One idle gear joins two reductions in a small gearbox, 2.5 in and 2.6 out, and passes up to 0.73 N m both ways at about 94 rpm, in grease. It turns on a fixed, hardened 3.5 mm pin and stands on a post, whose top is the zero for heights. A 10-tooth pinion, module 0.6, shifted out by 0.4 module, drives it from 10.74 mm away at heights of 6.5 to 10.4 mm. That pinion's own wheel, 12 mm across and 2 mm thick, reaches over this part from 10.4 mm up. This part in turn drives a 26-tooth wheel, module 0.8, shifted in by 0.4 module, 14.4 mm away and from 0 to 6 mm high. All teeth have 20 degrees. A worm ends 5.6 mm from the pin's axis, with its top at 6.3 mm, and the cover's boss is at 10.3 mm. Yearly need: 50,000.

The two ratios fix 25 teeth for the wheel and 10 for the pinion, and both must share one body to pass the torque. I press them as one sintered steel part, pinion down, then harden it and hone the bore.

The part is 10 mm high, which leaves 0.3 mm under the boss and 0.4 mm under the driving pinion's wheel. The wheel takes the top 3.3 mm, so its underside, at 6.7 mm, passes 0.4 mm over the worm. It carries 0.73/0.0075 = 97 N at the pitch circle.

The pinion fills the lower 6.7 mm and covers its mate's full 6 mm face. With only 10 teeth it is shifted out by 0.4 module, which thickens the roots and leaves about 1.55 mm of metal between root and bore. The bore is 3.53 mm, for 0.03 mm of play on the pin.

The part in FreeCAD (millimetres):

```python
"""Second cluster gear, pinion down; z = 0 of the part is the post's top."""

import FreeCAD as App
import Part
from FreeCAD import Vector
from math import acos, asin, cos, pi, radians, sin, tan

HOUSING_H = 19.5
LEAD_IN = 0.3
PRESSURE_ANGLE, SHIFT = 20, 0.4  # the pinions are shifted out; only the output gear is shifted in
BACKLASH = 0.05
TOOTH_FILLET = 0.38  # the radius at each tooth's root, in modules (ISO 53)
SECOND_MODULE = 0.6
SECOND_TEETH = 25
OUTPUT_MODULE = 0.8
LAST_PINION_TEETH = 10
FIRST_W = 2
SECOND_W = 3.3
POST_TOP = 5.8  # above the housing's underside, like HOUSING_H, GEAR_TOP and SECOND_TOP
END_PLAY, GEAR_GAP, PIN_BOSS_H = 0.3, 0.4, 1
GEAR_TOP = HOUSING_H - PIN_BOSS_H - END_PLAY
SECOND_TOP = GEAR_TOP - FIRST_W - GEAR_GAP
LARGE_PIN_D = 3.5
PIN_PLAY = 0.03


def turned(*corners):
    """A half section for revolving about Z, from (diameter, z) corners."""
    points = [Vector(d / 2, 0, z) for d, z in corners]
    return Part.Face(Part.makePolygon(points + points[:1]))


def gear_outline(module, teeth, shift=0.0, backlash=0.0):
    """Involute teeth with round roots; one tooth points along +X."""
    alpha = radians(PRESSURE_ANGLE)
    pitch = module * teeth / 2
    base, tip, root = pitch * cos(alpha), pitch + module * (1 + shift), pitch - module * (1.25 - shift)

    # each root fillet touches the radial flank at radius foot and spans the angle turn
    fillet = TOOTH_FILLET * module
    turn = asin(fillet / (root + fillet))
    foot = (root + fillet) * cos(turn)

    def flank(r, side, centre, beyond=0.0):
        roll = acos(min(base / r, 1))
        half = (pi / 2 + 2 * shift * tan(alpha) - backlash / module) / teeth + tan(alpha) - alpha - tan(roll) + roll
        angle = centre + side * (half + beyond)
        return Vector(r * cos(angle), r * sin(angle), 0)

    def involute(side, centre):
        curve = Part.BSplineCurve()
        curve.interpolate([flank(r, side, centre) for r in radii])
        return curve

    def root_fillet(side, centre):
        start, end = flank(foot, side, centre), flank(root, side, centre, turn)
        # the fillet's centre lies outside the root circle
        middle = Vector(end) * ((root + fillet) / root)
        towards = (start + end) * 0.5 - middle
        return Part.Arc(start, middle + towards * (fillet / towards.Length), end)

    radii = [base + (tip - base) * k / 6 for k in range(7)]
    outline = []
    for k in range(teeth):
        here, gap, ahead = (2 * pi * (k + part) / teeth for part in (0, 0.5, 1))
        outline += [
            Part.LineSegment(flank(foot, -1, here), flank(base, -1, here)),
            involute(-1, here),
            Part.Arc(flank(tip, -1, here), Vector(tip * cos(here), tip * sin(here), 0), flank(tip, 1, here)),
            involute(1, here),
            Part.LineSegment(flank(base, 1, here), flank(foot, 1, here)),
            root_fillet(1, here),
            Part.Arc(
                flank(root, 1, here, turn),
                Vector(root * cos(gap), root * sin(gap), 0),
                flank(root, -1, ahead, turn),
            ),
            root_fillet(-1, ahead),
        ]
    return Part.Face(Part.Wire([curve.toShape() for curve in outline]))


def bore(d, bottom, top, lead_in=LEAD_IN):
    """The section of a through bore with a lead-in at each mouth."""
    mouth = d + 2 * lead_in
    return turned((0, bottom), (mouth, bottom), (d, bottom + lead_in), (d, top - lead_in), (mouth, top), (0, top))


height = SECOND_TOP - POST_TOP
pinion = gear_outline(OUTPUT_MODULE, LAST_PINION_TEETH, SHIFT).extrude(Vector(0, 0, height - SECOND_W))
gear = gear_outline(SECOND_MODULE, SECOND_TEETH, backlash=BACKLASH).extrude(Vector(0, 0, SECOND_W))
gear.translate(Vector(0, 0, height - SECOND_W))
cluster = pinion.fuse(gear).removeSplitter()
pin_hole = bore(LARGE_PIN_D + PIN_PLAY, 0, height).revolve(Vector(0, 0, 0), Vector(0, 0, 1), 360)

result = cluster.cut(pin_hole).removeSplitter()
Part.show(result)
```
